In a robot's elbow, a cable harness passes over a fast belt pulley. Design the guard between them.

Datum: the tops of three M5 threaded posts, on a 124 mm circle round the elbow axis at 110°, 230° and 350°. The pulley's 34 mm shaft, with a 40 mm circlip, ends up to 2.5 mm above the datum. Inside it a tube with a 21 mm bore, which turns only with the elbow and ends 2.5 mm above the datum, brings the harness up. The belt leaves the pulley toward 164°, 60 mm across both runs and 3 mm below the datum.

The harness is a 15 mm bundle. It leaves the tube, lies in one slack turn at about 56 mm radius, and slides there as the elbow swings ±135°. A clip under the 230° post's screw holds its end, with the bundle's middle 76 mm from the axis at 238°. Bundle and clip need 19 mm of height below the arm's cover, which is 28 mm above the datum.

It runs dry for years. 200 a year.

The harness rubs on this disc at every swing, so I take acetal, which slides dry and is kind to cable jackets. At 200 a year a round disc is turned from bar.

The slack turn's outer edge lies at 56 + 7.5 = 63.5 mm, so the disc is 138 mm across and the bundle can't drop off and touch the belt. Only near the clip does it run past the rim, with its middle up to 76 mm out; there the clip holds it, about 35 mm to the side of the belt. It is 6 mm thick, which leaves 22 mm under the cover for the 19 mm that bundle and clip need.

Underneath, a recess 50 mm across and 3 mm deep clears the ends of the shaft and the tube by at least 0.5 mm. The mouth is 21 mm, in line with the tube's bore, and rounded to 2.5 mm so that the cables turn over it without an edge. The rim is rounded too. Two of the three screws are countersunk, since the harness slides over them. The third hole is plain, for the clip's screw.

The part in CadQuery (millimetres):

```python
"""Pulley guard. Covers the elbow's pulley. The harness leaves over its rounded mouth, slides on it in a slack turn, and is clipped to its first screw."""

import math
import cadquery as cq

CLEAR = {3: 3.4, 4: 4.5, 5: 5.5, 6: 6.6, 8: 9, 10: 11, 12: 13.5}
CONE_HEAD = 2.24  # ISO 10642 head, in diameters

G3_BORE = 28
G3_HUB = 34
GUARD_D = 138
GUARD_T = 6
GUARD_RECESS = 3
GUARD_CIRCLE = 124
GUARD_TURN = 230


def polar(r, turn):
    return r * math.cos(math.radians(turn)), r * math.sin(math.radians(turn))


def circle(d, count, start=0):
    return [polar(d / 2, start + 360 * k / count) for k in range(count)]


GUARD_HOLES = circle(GUARD_CIRCLE, 3, GUARD_TURN)

r, way, shaft = GUARD_D / 2, (G3_BORE - 3) / 2 - 2, G3_HUB / 2 + 8
guard = (
    cq.Workplane("XZ")
    .moveTo(shaft, 0)
    .lineTo(r, 0)
    .lineTo(r, GUARD_T - 2)
    .tangentArcPoint((r - 2, GUARD_T), relative=False)
    .lineTo(way + 2.5, GUARD_T)
    .tangentArcPoint((way, GUARD_T - 2.5), relative=False)
    .lineTo(way, GUARD_RECESS)
    .lineTo(shaft, GUARD_RECESS)
    .close()
    .revolve(360, (0, 0), (0, 1))
)
guard = (
    guard.copyWorkplane(cq.Workplane("XY", origin=(0, 0, GUARD_T)))
    .pushPoints(GUARD_HOLES[:1])
    .hole(CLEAR[5])
    .pushPoints(GUARD_HOLES[1:])
    .cskHole(CLEAR[5], CONE_HEAD * 5, 90)
)

result = guard
```
